An optical encoder's disc turns between a light source and a detector, and needs a wall that keeps out dust and stray light, carries the main circuit board and holds the source in place; 30,000 a year. From the housing's flat deck, 57 mm across: the board, also 57 across, lies at 10.5 mm; M2.5 threads in the deck at radius 25, at 60°, 180° and 300°, have sockets 4.6 wide and 1 deep; the disc, 40 across, spins between 2.5 and 3.5 mm. The 3 mm diode sits at radius 17 and 0°, its flange resting at 9.2 mm and its lens reaching 4.2 below that, and a pin header stands at radius 22 to 26, beginning 3.3 mm to one side of the 0° line.

Wall, posts and lamp holder come out of one mould, in black polycarbonate that blocks stray light.

The wall is 1.2 thick and 10.5 high, with 0.7° of draft, and follows the deck's edge. Board and deck close its two ends. Three posts about 5.6 across merge into it at the screw positions. They carry the board and let one long screw at each clamp board, ring and deck together. They stay 2.2 clear of the disc.

Each post ends in a spigot, 4.5 across and 0.8 long, that drops into the deck's socket. That places the ring, and with it the diode over its track.

An arm 2 thick reaches in from the wall at 0°, with a 3.1 hole for the diode. Its top is at 9.2, so the lens ends 1.5 above the disc. The arm is 6 wide, which just passes the pin header.

CAD program (FreeCAD, mm):

```python
"""Dust ring. Closes the room round the disc, holds the light source on an arm, and carries the main board on three posts."""

import math
import FreeCAD as App
import Part
from FreeCAD import Vector

CLEAR = {2: 2.2, 2.5: 2.7, 3: 3.4, 4: 4.5, 6: 6.6}
CASE_R = 28.5
RING_H, RING_T, POST_R, POST_D, POST_ANGLE, POST_SPIGOT_D, POST_SPIGOT_H = 10.5, 1.2, 25, 5.6, 60, 4.5, 0.8
TRACK_R = 17
LED_D = 3
LED_SEAT = 9.2


def slope(degrees):
    return math.tan(math.radians(degrees))


def polar(r, degrees):
    return r * math.cos(math.radians(degrees)), r * math.sin(math.radians(degrees))


def circle_of(r, count, first=0):
    return [polar(r, first + 360 * k / count) for k in range(count)]


def outline(x, r, length, z):
    """A closed wire at height z: half round about (x, 0) towards the axis, square at the outer end."""
    a, b = Vector(x, r, z), Vector(x, -r, z)
    c, d = Vector(x + length, -r, z), Vector(x + length, r, z)
    return Part.Wire([
        Part.Arc(a, Vector(x - r, 0, z), b).toShape(),
        Part.LineSegment(b, c).toShape(),
        Part.LineSegment(c, d).toShape(),
        Part.LineSegment(d, a).toShape(),
    ])


POSTS = circle_of(POST_R, 3, POST_ANGLE)


def led_arm(z):
    return Part.Face(outline(TRACK_R, 3, CASE_R - TRACK_R - 0.7, z))


lean = RING_H * slope(0.7)
ring = Part.makeCone(CASE_R, CASE_R - lean, RING_H)
ring = ring.cut(Part.makeCone(CASE_R - RING_T, CASE_R - RING_T - lean, RING_H))

foot = POST_D / 2 - lean
post = Part.makeLoft([outline(POST_R, foot, foot, 0), outline(POST_R, POST_D / 2, POST_D / 2, RING_H)], True, True)
posts = [post.rotated(Vector(0, 0, 0), Vector(0, 0, 1), POST_ANGLE + 120 * k) for k in range(3)]
spigots = [Part.makeCylinder(POST_SPIGOT_D / 2, POST_SPIGOT_H, Vector(x, y, -POST_SPIGOT_H)) for x, y in POSTS]
arm = led_arm(LED_SEAT).extrude(Vector(0, 0, -2))
part = ring.multiFuse(posts + spigots + [arm]).removeSplitter()

holes = [Part.makeCylinder(LED_D / 2 + 0.05, RING_H, Vector(TRACK_R, 0, 0))]
for x, y in POSTS:
    holes.append(Part.makeCone(CLEAR[2.5] / 2, CLEAR[2.5] / 2 + lean, RING_H + POST_SPIGOT_H, Vector(x, y, -POST_SPIGOT_H)))
part = part.cut(holes).removeSplitter()

result = part
Part.show(result)
```
